This is the last of three phases to be drawn into the stator of a two-pole, 4 kW motor, where it carries 4.7 A at 380 V, 50 Hz. It gets eight of 24 slots, in two opposite belts of four; the core is 120 mm long with an Ø80 bore, and each lined slot leaves room from 41.4 to 57.7 mm radius, 4.8 to 9.7 wide. Beyond each core face, the other phases' taped ends fill the room from 3.7 to 32.4 mm outside 51.9 mm radius, but over this phase's slots their underside slopes down to that radius, from 59 mm at 4 mm to 51.9 mm at 9.4 mm; a bearing hub of 43 mm radius begins at 39 mm in front, the nearest end wall stands at 47.5 and the surrounding wall at 68.5 mm radius; 6,000 are needed yearly, for hot, enclosed air.

Voltage sets the turns: 272 of them need 380/(4.44 × 50 × 272 × 0.958) = 6.6 mWb a pole, a peak of about 0.68 T in the air gap. That makes 68 wires a slot. At 1 mm diameter they carry 4.7/0.785 = 6 A/mm².

The phase is wound in copper as two groups of two concentric coils, so that machine-wound coils can be drawn in from the bore.

The ends must get past the other phases. Their knees leave the slots, dip under the neighbours' ends within 42 to 51.5 mm radius, and only then turn outward. There they form a tier from 32.7 to 44.2 mm beyond the core, which leaves 3.3 mm to the end wall. The tier stops at 66 mm radius, 2.5 mm inside the surrounding wall. Its inner edge is rounded to 13 mm to clear the bearing hub.

The part in CadQuery (millimetres):

```python
"""Winding W. The shaft's axis is X; the core's front face is at x = 165 and its rear face at x = 285."""

import math
import cadquery as cq

CORE_X = 165
CORE_L = 120
STATOR_SLOTS = 24
SLOT_TOP_R = 41
SLOT_FLOOR_R = 58
SLOT_TOP_W = 6
SLOT_FLOOR_W = 10.4
SLOT_CORNER = 3.5
SLOT_ANGLE = 360 / STATOR_SLOTS
LINER_T, LINER_CUFF = 0.3, 3.5
WEDGE_T, WEDGE_LAP, WEDGE_CORNER = 0.35, 4.5, 1.2
TIERS = {"U": (14, 52.2, 68.5), "V": (13.5, 52.2, 68.5), "W": (11.5, 46.5, 66)}
COIL_NECK, COIL_BORE_R, COIL_CORNER, COIL_BEND_R, COIL_GAP = LINER_CUFF + 0.5, 42, 3, 13, 1.5
KNEE_T, KNEE_DIP_L, KNEE_SPAN = 9.5, 5, 2 * (SLOT_ANGLE - COIL_GAP)
TIER_GAP = 0.6
WIRE_D = 1


def polar(radius, angle):
    return radius * math.cos(math.radians(angle)), radius * math.sin(math.radians(angle))


def across(x):
    """The plane square to the shaft at a station; its own x and y are the part's y and z."""
    return cq.Plane.named("YZ", (x, 0, 0))


def outline(points, plane=cq.Plane.named("XY")):
    """A closed outline through (u, v) corners; a third number rounds that corner. On XY it is a half section (x, radius)."""
    wire = cq.Wire.makePolygon([plane.toWorldCoords(p[:2]) for p in points], close=True)
    for u, v, radius in (p for p in points if len(p) == 3):
        corner = plane.toWorldCoords((u, v))
        vertex = min(wire.Vertices(), key=lambda w: (w.Center() - corner).Length)
        wire = wire.fillet2D(radius, [vertex])
    return cq.Workplane(plane).newObject([wire]).toPending()


CORE_ENDS = [  # x points away from the cores
    cq.Location((CORE_X, 0, 0), (0, 0, 1), 180),
    cq.Location((CORE_X + CORE_L, 0, 0)),
]


def slot_flank(r, inset):
    """Half a stator slot's width at a radius, less an inset."""
    return (SLOT_TOP_W + (SLOT_FLOOR_W - SLOT_TOP_W) * (r - SLOT_TOP_R) / (SLOT_FLOOR_R - SLOT_TOP_R)) / 2 - inset


def tier_ends(phase):
    """Where a phase's tier begins and ends; here and in the coil head and the crossover, the core's face is x = 0."""
    before = list(TIERS)[:list(TIERS).index(phase)]
    start = COIL_NECK + sum(TIERS[other][0] + TIER_GAP for other in before)
    return start, start + TIERS[phase][0]


def phase_axis(phase):
    """The angle from +y of the tooth between a phase's two coil groups; in the order U, V, W the field turns clockwise seen from +x, the motor's rear."""
    return SLOT_ANGLE / 2 - 120 * list(TIERS).index(phase)


def phase_slots(phase):
    """The numbers of its slots: two belts of four, opposite each other."""
    first = round(phase_axis(phase) / SLOT_ANGLE - 1.5)
    return [(first + belt + k) % STATOR_SLOTS for belt in (0, STATOR_SLOTS // 2) for k in range(4)]


def head_places(phase):
    """Both ends of both coil groups."""
    return [
        cq.Location((0, 0, 0), (1, 0, 0), phase_axis(phase) + group) * face
        for group in (0, 180)
        for face in CORE_ENDS
    ]


phase = "W"
(start, end), (_, inner, outer) = tier_ends(phase), TIERS[phase]

# One end of a coil group: two knees leave their slots, pass under the tiers before their own, turn outward and join round the bore
under, dip_end = COIL_BORE_R + KNEE_T, COIL_NECK + KNEE_DIP_L
free = COIL_GAP + KNEE_SPAN
section = outline([
    (COIL_NECK, COIL_BORE_R),
    (COIL_NECK, SLOT_FLOOR_R),
    (dip_end, under, COIL_CORNER),
    (start, under, COIL_CORNER),
    (start, outer, COIL_CORNER),
    (end, outer, COIL_CORNER),
    (end, COIL_BORE_R, COIL_BEND_R),
])
room = outline([  # for the knees of the other phases
    (0, 1),
    (0, outer),
    (start - 1, outer),
    (start - 1, under + 4.5),
    (start + 2, inner, COIL_CORNER),
    (end - 2.2, inner, COIL_CORNER),
    (end + 1, inner + 3.2),
    (end + 1, 1),
])
# Shoulders, where the wires bend from the knees into the tier
bend = (
    cq.Workplane(across(0))
    .moveTo(0, 0)
    .lineTo(*polar(outer + 0.5, COIL_GAP - 0.5))
    .threePointArc((0, outer + 0.5), polar(outer + 0.5, 180.5 - COIL_GAP))
    .close()
    .extrude(end + 1)
    .edges("|X")
    .edges(">Z")
    .fillet(COIL_BEND_R)
)
coil_head = (
    section.revolve(180 - 2 * COIL_GAP, (0, 0), (1, 0))
    .rotate((0, 0, 0), (1, 0, 0), COIL_GAP)
    .cut(room.revolve(180 - 2 * free, (0, 0), (1, 0)).rotate((0, 0, 0), (1, 0, 0), free))
    .intersect(bend)
)

# The sleeved wire that runs on from one coil group to the other
crossover = (
    cq.Workplane("XY")
    .center((start + end) / 2, inner + COIL_CORNER)
    .circle(1.5 * WIRE_D)
    .extrude(1.5 * COIL_CORNER, both=True)
)

# One slot's wires along +y, narrower where the wedge laps
top, lap, floor = SLOT_TOP_R + WEDGE_T, SLOT_TOP_R + WEDGE_LAP, SLOT_FLOOR_R - LINER_T
flank = [
    (top, slot_flank(top, LINER_T + WEDGE_T), WEDGE_CORNER - WEDGE_T),
    (lap, slot_flank(lap, LINER_T + WEDGE_T)),
    (lap, slot_flank(lap, LINER_T)),
    (floor, slot_flank(floor, LINER_T), SLOT_CORNER - LINER_T),
]
coil_side = outline(
    [(r, -w, *corner) for r, w, *corner in flank] + flank[::-1],
    across(CORE_X - COIL_NECK),
).extrude(CORE_L + 2 * COIL_NECK)

winding = cq.Workplane("XY")
for slot in phase_slots(phase):
    winding = winding.add(coil_side.rotate((0, 0, 0), (1, 0, 0), SLOT_ANGLE * slot))
winding = winding.combine()
for place in head_places(phase):
    winding = winding.union(cq.Workplane(obj=coil_head.val().moved(place)))
winding = winding.union(cq.Workplane(obj=crossover.val().moved(head_places(phase)[0])))

result = winding
```
